- Closes the rear of a hollow servo motor, Ø88 outside, in a robot joint. It carries the shaft's rear bearing and the brake.
- Datum: the motor housing's rear face. The housing's bore is Ø68, and six M3 screws pass on a 79.5 circle.
- The brake sits 7 mm behind the datum. It needs three M3 threads on a 62 circle, and its Ø42 pilot reaches 1 mm into the bearing's bore.
- Bearing 30 × 42 × 7. A wave spring, 2 mm high when pressed, lies between its outer ring and the pilot and pushes with 40 N.
- The shaft is already held by the reducer at the front, so the bearing mustn't be forced off its axis.
- A rotor spins 9 mm in front of the datum.
- The motor's socket lies in a notch through the housing's wall, 24 mm wide and 10.5 mm deep from the datum, midway between two of the six screws. From it, the brake's and the thermistor's leads pass to the rear outside the Ø70 brake, in an insulating bush for a Ø6 hole, and an earth wire ends there.
- 900 a year, three in each robot.

The shaft already has its place from the reducer, so a tight spigot would fight it. I give the spigot 0.12 mm of play in the Ø68 bore. The shield centres itself on the bearing, and only then are its six screws drawn up.

The bearing's seat is Ø42.02 and 10.4 mm deep: 7 for the bearing, 2 for the spring, 1 for the brake's pilot and 0.4 of end play. The outer ring can thus float under the spring. A lip 1.5 mm high keeps it from falling into the motor.

The plate is only 7 mm thick, so the seat continues forward in a slim hub. This ends 4.9 mm in front of the datum, 4.1 short of the rotor.

Outside the brake there is a Ø6 hole for the leads and an M3 thread for the earth. Everything is round or drilled along the axis, which suits turning. Bare 6061-T6 carries the earth on to the housing.

The part in build123d (millimetres):

```python
"""Small end shield."""

from dataclasses import dataclass
from build123d import *

SPIGOT_PLAY = 0.12
EARTH_Y = 12
ENCODER_L = 10
READER = (3, 7.5)
SEAT_STEP = 0.5
CAP_H = 9
BUSH_WALL = 2
PITCH = {2.5: 0.45, 3: 0.5, 4: 0.7, 5: 0.8, 6: 1, 8: 1.25, 10: 1.5, 12: 1.75, 16: 2, 20: 2.5}
CLEAR = {2.5: 2.9, 3: 3.4, 4: 4.5, 5: 5.5, 6: 6.6, 8: 9, 10: 11, 16: 18}


@dataclass(frozen=True)
class Motor:
    """A frameless servo motor with its housing, rear bearing, brake, encoder and cap. Lengths run back from the reducer"""
    torque: float  # N m, all day
    peak: float
    d: float  # stator
    stack: float
    slots: int
    gap_d: float
    bore: float  # rotor
    winding: float  # overhang at each end
    lead_room: float
    spigot: float  # of the reducer, and of the end shield
    nose: float  # the end of the reducer's input
    nose_d: float
    nose_bore: float
    nose_pcd: float
    nose_m: float
    nose_l: float
    housing_d: float
    inner_d: float  # behind the stator's shoulder
    tie_pcd: float
    tie_m: float
    tie_l: float
    shield_t: float
    journal: float
    bearing_d: float
    shaft_bore: float
    tube_d: float
    tube_bore: float
    bundle: float  # the harness in its padded sleeve
    brake: float  # N m
    brake_d: float
    brake_l: float
    brake_pcd: float
    brake_m: float
    brake_screw: float
    encoder_d: float  # its discs
    socket: tuple  # width, height, length
    core: float  # phases and earth, over the insulation
    lead_hole: float  # in the end shield
    lead_y: float
    bond: float  # of the cable tube in the reducer's output
    spacer: float  # under the sensor boards
    board_r: float

    start = property(lambda m: m.nose + 4)  # of the lamination stack
    nose_grip = property(lambda m: m.nose_l - (m.nose - m.spigot) + NOSE_CLEAR)  # shaft under the heads of the nose screws
    housing_l = property(lambda m: m.start + m.stack + m.winding + m.lead_room)
    back = property(lambda m: m.housing_l + m.shield_t)  # the face that carries the brake
    brake_back = property(lambda m: m.back + m.brake_l)
    length = property(lambda m: m.brake_back + READER[1])  # to the shaft's end
    cap_back = property(lambda m: m.brake_back + ENCODER_L + CAP_H)
    lead_x = property(lambda m: (m.brake_d + m.housing_d) / 4 - 1)  # on the end shield, outside the brake
    case_d = property(lambda m: m.housing_d - 12)  # of the encoder
    case_bore = property(lambda m: m.encoder_d + 3)
    brake_seat = property(lambda m: m.brake_screw - m.shield_t - m.spigot + 1)  # under the sunk heads of the brake's screws
    shaft_seat = property(lambda m: m.journal - 2 * SEAT_STEP)  # of the encoder's motor disc
    tube_seat = property(lambda m: m.tube_d - 2 * SEAT_STEP)  # at both ends of the cable tube
    cap_r = property(lambda m: m.case_d / 2 - 4.5)  # of the cap's screws
    bush_d = property(lambda m: m.tube_seat + 2 * BUSH_WALL)
    size = property(lambda m: "Large" if m.d > 100 else "Small")


MOTOR_S = Motor(torque=1.5, peak=4.2, d=70, stack=22, slots=18, gap_d=53, bore=45, winding=5, lead_room=6, spigot=2,
                nose=6, nose_d=45, nose_bore=29, nose_pcd=38, nose_m=2.5, nose_l=12, housing_d=88, inner_d=68, tie_pcd=79.5, tie_m=3, tie_l=60,
                shield_t=7, journal=30, bearing_d=42, shaft_bore=26.5, tube_d=25, tube_bore=22, bundle=19,
                brake=1.5, brake_d=70, brake_l=15, brake_pcd=62, brake_m=3, brake_screw=16, encoder_d=52,
                socket=(24, 10.5, 9), core=1.3, lead_hole=6, lead_y=-3.8, bond=10, spacer=6, board_r=25)
BEARING_W, WAVE_H, BRAKE_PILOT = 7, 2, 1  # the rear bearing, the wave spring that loads its outer ring, and the brake's pilot behind that
BEARING_IN = BEARING_W + WAVE_H + BRAKE_PILOT
LIP, END_PLAY = 1.5, 0.4  # the outer ring floats short of a lip in the end shield
NOSE_CLEAR = 1  # between the tips of the nose screws and the back of the reducer's housing


def ring(pcd, count, z=0.0, start=0.0):
    return [Rot(0, 0, start + 360 * k / count) * Pos(pcd / 2, 0, z) for k in range(count)]


def outline(points):
    """A closed sketch through (x, y); a third number chamfers that corner, or rounds it if negative."""
    with BuildSketch() as sketch:
        Polygon(*[p[:2] for p in points], align=None)
        for x, y, size in (p for p in points if len(p) > 2 and p[2]):
            corner = sketch.vertices().sort_by_distance((x, y, 0))[0]
            if size > 0:
                chamfer(corner, size)
            else:
                fillet(corner, -size)
    return sketch.sketch


def turned(profile):
    """The body of revolution about z of a profile of (radius, z)."""
    half = Plane.XZ * outline(profile)
    with BuildPart() as body:
        revolve(half, Axis.Z)
    return body.part


@dataclass
class Holes:
    """Like holes. Each place lies on the face, with z pointing out of it."""
    places: list
    d: float
    depth: float
    kind: str = "drill"  # or tap, ream
    pitch: float = 0
    counterbore: tuple = (0, 0)  # diameter, depth

    lead = property(lambda h: h.pitch or PITCH[h.d])
    drill_d = property(lambda h: round(20 * {"drill": h.d, "ream": h.d - 0.2}.get(h.kind, 0) or 20 * (h.d - h.lead)) / 20)
    drill_depth = property(lambda h: h.depth + (2 * h.lead if h.kind == "tap" else 1 if h.kind == "ream" else 0))

    def cutter(self):
        r, (bore, deep) = self.d / 2, self.counterbore
        mouth = [(bore / 2, 1), (bore / 2, -deep), (r, -deep)] if bore else [(r, 1)]
        pilot = [] if self.kind == "drill" else [(self.drill_d / 2, -self.depth), (self.drill_d / 2, -self.drill_depth)]
        return turned([(0, 1), *mouth, (r, -self.depth), *pilot, (0, -self.drill_depth)])

    def threads(self):
        ends = [(p.position, (p * Pos(0, 0, -self.depth)).position) for p in self.places if self.kind == "tap"]
        return [{"male": False, "d": self.d, "pitch": self.lead, "from": a, "to": b} for a, b in ends]


def tapped(places, m, depth, pitch=0):
    return Holes(places, m, depth, "tap", pitch)


def tapped_through(places, m, wall, pitch=0):
    return tapped(places, m, wall + 2 * (pitch or PITCH[m]) + 0.5, pitch)


def clearance(places, m, wall, **head):
    return Holes(places, CLEAR[m], wall + 1, **head)


def drill(patterns):
    """Cuts hole patterns from the part that is being built."""
    for holes in patterns:
        cutter = holes.cutter()
        with Locations(*holes.places):
            add(cutter, mode=Mode.SUBTRACT)


def tie_places(motor, z):
    return ring(motor.tie_pcd, 6, z, 30)


def brake_places(motor, z):
    return ring(motor.brake_pcd, 3, z, 60)


def end_shield_profile(motor):
    """z = 0 lies on the motor housing. Its spigot is loose, so that it centres itself on the bearing before its screws are drawn up."""
    r, spigot, seat, t = motor.housing_d / 2, (motor.inner_d - SPIGOT_PLAY) / 2, motor.bearing_d / 2 + 0.01, motor.shield_t
    floor = t - BEARING_IN - END_PLAY
    low = min(floor - LIP, -motor.spigot)
    hub = [(seat + 3, low), (seat + 3, -motor.spigot)] if low < -motor.spigot else []
    return [(seat - LIP, low, 0.3), *hub, (spigot, -motor.spigot, 0.5), (spigot, 0), (r, 0, 0.3), (r, t, 0.5), (seat, t, 0.4), (seat, floor), (seat - LIP, floor)]


def earth_stud(motor, z):
    return Pos(motor.lead_x, EARTH_Y, z)


def lead_way(motor, z):
    return Pos(motor.lead_x, motor.lead_y, z)


def end_shield_holes(motor):
    t = motor.shield_t
    return [clearance(tie_places(motor, t), motor.tie_m, t), tapped_through(brake_places(motor, t), motor.brake_m, t + motor.spigot),
            tapped([earth_stud(motor, t)], 3, 8.5), Holes([lead_way(motor, t)], motor.lead_hole, t + 1)]


profile = end_shield_profile(MOTOR_S)
holes = end_shield_holes(MOTOR_S)
cuts = ()

with BuildPart() as piece:
    add(turned(profile))
    for cut in cuts:
        add(cut, mode=Mode.SUBTRACT)
    drill(holes)

result = piece.part
```
